A flat wheel in a servo's gear train, fixed to the pinion that it turns.
- Datum: the shoulder of that pinion, upward.
- The pinion's end above the shoulder: 12 teeth, 6.3 mm across the tips, 1.55 high, up to 0.9 wide.
- Driven 34:10 by a pinion at 8.8 centres: 10 teeth, module 0.4, 20 degrees, shift +0.3, tip 5.0, from -0.45 to 1.55.
- Two other gears turn below, with their tops at -0.45. The cover begins at 1.75.
- A shaft 7.2 across turns at 11.5 centres on the other side.
- Torque at stall 0.74 N m; running speed up to 177 rpm, in grease.
- Quantity: 200,000 a year.

The load at the rim is 0.74 / 0.0068 = 109 N. On a 1.5 face that makes 109 / (1.5 x 0.4 x 0.3) = 600 MPa, with 0.3 as form factor, so the teeth are hobbed in 16MnCr5 and case-hardened. At 1.5 thick the wheel keeps 0.45 above the gears below, and the pinion's end stands 0.05 proud of it.

The bore has 12 broached notches, one for each tooth of the pinion. Their flanks carry the torque: 0.74 / 0.003 = 247 N, shared by twelve. Their floors are 6.27 across and press on the tooth tips by 0.03.

The bore may come out of the furnace hard, and sharp corners could then crack under the press. Each floor therefore keeps a pad 0.3 wide between two round reliefs of R0.2. At the tightest fit the reliefs are still close to the steel's limit, so the press is to be tested.

The part in CadQuery (millimetres):

```python
"""Third wheel."""

import math
import cadquery as cq


class Teeth:
    def __init__(self, module, count, shift, tip_d):
        self.module = module
        self.count = count
        self.shift = shift
        self.tip_d = tip_d

    @property
    def root_d(self):
        return self.module * (self.count - 2.5 + 2 * self.shift)


class Pinion:
    def __init__(self, teeth, spigot_d, notch_w):
        self.teeth = teeth
        self.spigot_d = spigot_d  # the end that is turned down and pressed, teeth and all, into the wheel
        self.notch_w = notch_w  # of the wheel's notches, just wider than the teeth


pressure_angle, backlash = 20, 0.02
third_teeth = Teeth(0.4, 34, -0.3, 14.15)
third_pinion = Pinion(Teeth(0.5, 12, 0.25, 7.1), 6.3, 0.91)
third_t = 1.5
notch_depth, spigot_press = 0.3, 0.03  # the notches in the wheels' bores key the pinions, and grip them by their floors
notch_relief_r, notch_pad_w = 0.2, 0.3  # the reliefs leave a pad of the floor between them


def polar(r, angle):
    return r * math.cos(angle), r * math.sin(angle)


def half_tooth(teeth, r):
    """Half the angle that an involute tooth takes up at radius r."""
    alpha = math.radians(pressure_angle)
    pitch_r = teeth.module * teeth.count / 2
    thickness = teeth.module * (math.pi / 2 + 2 * teeth.shift * math.tan(alpha)) - backlash
    beta = math.acos(min(1, pitch_r * math.cos(alpha) / r))
    return thickness / (2 * pitch_r) + math.tan(alpha) - alpha - math.tan(beta) + beta


def gear_outline(teeth):
    """Involute teeth with rounded roots, one tooth on +x."""
    foot, tip, pitch = teeth.root_d / 2 + teeth.module / 4, teeth.tip_d / 2, 2 * math.pi / teeth.count
    radii = [foot + (tip - foot) * k / 5 for k in range(6)]
    outline = cq.Workplane("XY").moveTo(*polar(foot, -half_tooth(teeth, foot)))
    for k in range(teeth.count):
        rise, fall = ([polar(r, k * pitch + side * half_tooth(teeth, r)) for r in radii] for side in (-1, 1))
        outline = (
            outline.spline(rise[1:], includeCurrent=True)
            .threePointArc(polar(tip, k * pitch), fall[-1])
            .spline(fall[-2::-1], includeCurrent=True)
            .threePointArc(
                polar(teeth.root_d / 2, (k + 0.5) * pitch),
                polar(foot, (k + 1) * pitch - half_tooth(teeth, foot)),
            )
        )
    return outline.close()


def notch_floor(pinion):
    return (pinion.spigot_d - spigot_press) / 2


def notched_bore(pinion, depth):
    """A wheel's bore: one notch for each tooth of the pinion's spigot. The round tip bears on the middle of the floor, away from its corners."""
    floor, count = notch_floor(pinion), pinion.teeth.count
    bore = (
        cq.Workplane("XY")
        .circle(pinion.spigot_d / 2 - notch_depth)
        .extrude(depth)
        .polarArray(floor, 0, 360, count)
        .rect(4 * notch_depth, pinion.notch_w)
        .extrude(depth)
        .intersect(cq.Workplane("XY").circle(floor).extrude(depth))
    )
    # a flat wheel's bore may come out hard, so its notches have round reliefs for corners
    relief_y = notch_pad_w / 2 + notch_relief_r
    relief_angle = math.degrees(math.atan2(relief_y, floor))
    for side in (-1, 1):
        bore = (
            bore.polarArray(math.hypot(floor, relief_y), side * relief_angle, 360, count)
            .circle(notch_relief_r)
            .extrude(depth)
        )
    return bore


teeth = third_teeth
thickness = third_t
pinion = third_pinion

wheel = gear_outline(teeth).extrude(thickness).cut(notched_bore(pinion, thickness))

result = wheel
```
